The rear bearing of a motor fixes the whole shaft lengthwise. Its outer ring has to be held down in its seat. Datum: the face of the bearing boss, height counted away from it.

- Bearing 20 x 47 x 14; its outer ring stands 0.25 mm above the boss.
- Three M4 threads at radius 29.5, at 30, 150 and 270 degrees.
- A circlip on the shaft turns within radius 14 and must run free, as must the bearing's seal.
- An encoder mount crosses 7 mm above the boss; retainer and M4 cap-screw heads, 4 mm high, stay below that.
- Steady push on the ring: 150 N, away from the boss.
- Must also clamp a ring 0.12 mm under its nominal width.
- 5,000 a year.

A flat ring with three ears does the job, and a compound die makes it in one stroke.

The bore is 41 mm. It bears on the outer 3 mm of the 47 mm ring, less the ring's chamfer, and leaves seal and circlip free. The body is 54 mm across, and ears of 5.5 mm radius carry 4.5 mm holes for the screws.

The plate meets the bearing before the boss, because the ring stands proud. The screws then draw the ears down onto the boss, and the plate's spring clamps the ring; with one 0.12 mm narrow there is still 0.13 mm left to draw down. That bends the ears, so the sheet is S355 and 2 mm thick. Reckoned as a ring twisted at its three ears, it still presses on the narrow ring with some 400 N, against a push of 150 N.

Heights add up to 0.25 + 2 + 4 = 6.25 mm, which leaves 0.75 mm under the encoder's mount.

The model, in FreeCAD:

```python
"""Bearing retainer. Z points to the boss: z = 0 lies under the screw heads, z = 2 on the bearing."""

import math
import FreeCAD as App
import Part
from FreeCAD import Vector

REAR_LIP_D = 41
RETAINER_R = 29.5
RETAINER_ANGLES = (30, 150, 270)
RETAINER_T, RETAINER_D, RETAINER_EAR = 2, 54, 5.5
RETAINER_FILLET = 3
CLEAR = {2.5: 2.7, 3: 3.4, 4: 4.5}


def polar(r, degrees):
    return Vector(r * math.cos(math.radians(degrees)), r * math.sin(math.radians(degrees)), 0)


RETAINER_HOLES = [polar(RETAINER_R, a) for a in RETAINER_ANGLES]


def fillet_arc(start, end, center):
    middle = center + ((start + end) * 0.5 - center).normalize() * RETAINER_FILLET
    return Part.Arc(start, middle, end).toShape()


def retainer_outline():
    plate_r = RETAINER_D / 2
    # The fillet centres lie at these distances from the plate's and the ear's centres
    from_plate = plate_r + RETAINER_FILLET
    from_ear = RETAINER_EAR + RETAINER_FILLET
    spread = math.degrees(math.acos(
        (from_plate**2 + RETAINER_R**2 - from_ear**2) / (2 * from_plate * RETAINER_R)))

    edges = []
    for a, hole in zip(RETAINER_ANGLES, RETAINER_HOLES):
        c1 = polar(from_plate, a - spread)
        c2 = polar(from_plate, a + spread)
        p1 = polar(plate_r, a - spread)
        p2 = hole + (c1 - hole) * (RETAINER_EAR / from_ear)
        p3 = hole + (c2 - hole) * (RETAINER_EAR / from_ear)
        p4 = polar(plate_r, a + spread)
        edges += [
            fillet_arc(p1, p2, c1),
            Part.Arc(p2, polar(RETAINER_R + RETAINER_EAR, a), p3).toShape(),
            fillet_arc(p3, p4, c2),
            Part.Arc(p4, polar(plate_r, a + 60), polar(plate_r, a + 120 - spread)).toShape(),
        ]
    return Part.Face(Part.Wire(edges))


def make_bearing_retainer():
    retainer = retainer_outline().extrude(Vector(0, 0, RETAINER_T))
    retainer = retainer.cut(Part.makeCylinder(REAR_LIP_D / 2, RETAINER_T))
    for hole in RETAINER_HOLES:
        retainer = retainer.cut(Part.makeCylinder(CLEAR[4] / 2, RETAINER_T, hole))
    return retainer


result = make_bearing_retainer()
Part.show(result)
```
